Four quadcopter arms are clamped from above by this plate, which also carries the flight boards. Datum: frame centre, x sideways, y forward, the same on both sides.

Each arm has two M3 screws from below. Those at (18, 52) and (18, −8) pass through into 5 mm standoffs that stand on the plate. Those at (24, 39) and (23, 4.5) end here, and need a thread that stays put when the screw is taken out in the field.

Boards mount on a 30.5 or 20 mm square, M3, centred on y = 22. Side covers rest on the plate at about x = 22 to 24.

At full thrust of 16 N a rear arm, 95 mm from motor to clamp edge and 33 mm from there to the end of its root, pushes the plate's edge up with 16 × 128 / 33 = 62 N. Wet grass, some grit. 2,000 a year.

Boards and bare solder joints sit just above this plate, so an insulating sheet suits it: phenolic laminate, 2 mm thick, drilled and routed in one set-up.

The lasting threads are steel press nuts in 4.2 mm holes. The plate is thicker than their 0.9 mm shanks, so nothing stands out below to hold it off the arms. Ears reach x = 29.4 round these holes and leave at least 2.4 mm of laminate beside each. They also carry the clamp further out along the arms, which shortens the arms' free length. Between the ears the edge draws in to 24.5, still wide enough for the covers to rest on.

Both board patterns are drilled at 3.2 mm. A cross-shaped window between them takes out laminate that carries little. Its inside corners are 1.1 mm, for a 2 mm cutter.

CAD program (CadQuery, mm):

```python
"""Middle plate."""

import cadquery as cq

MIDDLE_T = 2
M3_CLEAR = 3.2
PRESS_NUT_HOLE = 4.2  # catalogue hole of an M3 press nut
OUTSIDE_R, INSIDE_R = 0.5, 1.1
STACK_Y, STACK_PITCHES = 22, (30.5, 20)  # flight controller standard, M3
POST_X, POST_PITCH = 18, 60
FRONT_POST, REAR_POST = (POST_X, STACK_Y + POST_PITCH / 2), (POST_X, STACK_Y - POST_PITCH / 2)
FRONT_NUT, REAR_NUT = (24, 39), (23, 4.5)
CLAMP_EDGE = [(22.5, 54.5), (29.4, 38.5), (26.7, 35.2), (24.5, 33.5), (24.5, 10.5), (26.8, 8.6), (29.4, 5.2), (24.4, -14)]
MIDDLE_FRONT, MIDDLE_REAR = [(7, 51), (14, 57.5), (19.5, 57.5)], [(14, -14), (7, -7)]
MIDDLE_CONCAVE = [(7, 51), (24.5, 33.5), (24.5, 10.5), (7, -7)]
MIDDLE_WINDOW = [(0, 33), (4.5, 28.5), (4.5, 26), (14, 24.5), (14, 19.5), (4.5, 18), (4.5, 15.5), (0, 11)]
WINDOW_CONCAVE = [(4.5, 26), (4.5, 18)]


def both(*places):
    """Each place on the right, and its twin on the left."""
    return [(side * x, y) for x, y in places for side in (1, -1)]


def whole(half):
    """The outline whose right half is given."""
    return [*half, *((-x, y) for x, y in reversed(half) if x)]


def square(y, pitch):
    return both((pitch / 2, y + pitch / 2), (pitch / 2, y - pitch / 2))


def upright_at(places):
    """A test for the upright edges that stand at the places."""
    return lambda edge: (round(edge.Center().x, 4), round(edge.Center().y, 4)) in places


def outline(half, concave, outside, inside):
    """A plate with its convex corners rounded to outside and its concave ones to inside."""
    points = whole(half)
    hollows = both(*concave)
    corners = [p for p in points if p not in hollows]
    return (
        cq.Workplane("XY")
        .polyline(points)
        .close()
        .extrude(MIDDLE_T)
        .edges("|Z")
        .filter(upright_at(hollows))
        .fillet(inside)
        .edges("|Z")
        .filter(upright_at(corners))
        .fillet(outside)
    )


def window(half, concave):
    """An opening as the router leaves it."""
    return outline(half, concave, INSIDE_R, OUTSIDE_R)


result = (
    outline([*MIDDLE_FRONT, *CLAMP_EDGE, *MIDDLE_REAR], MIDDLE_CONCAVE, OUTSIDE_R, INSIDE_R)
    .cut(window(MIDDLE_WINDOW, WINDOW_CONCAVE))
    .faces(">Z")
    .workplane(origin=(0, 0, 0))
    .pushPoints([*both(FRONT_POST, REAR_POST), *(p for pitch in STACK_PITCHES for p in square(STACK_Y, pitch))])
    .hole(M3_CLEAR)
    .faces(">Z")
    .workplane(origin=(0, 0, 0))
    .pushPoints(both(FRONT_NUT, REAR_NUT))
    .hole(PRESS_NUT_HOLE)
)
```
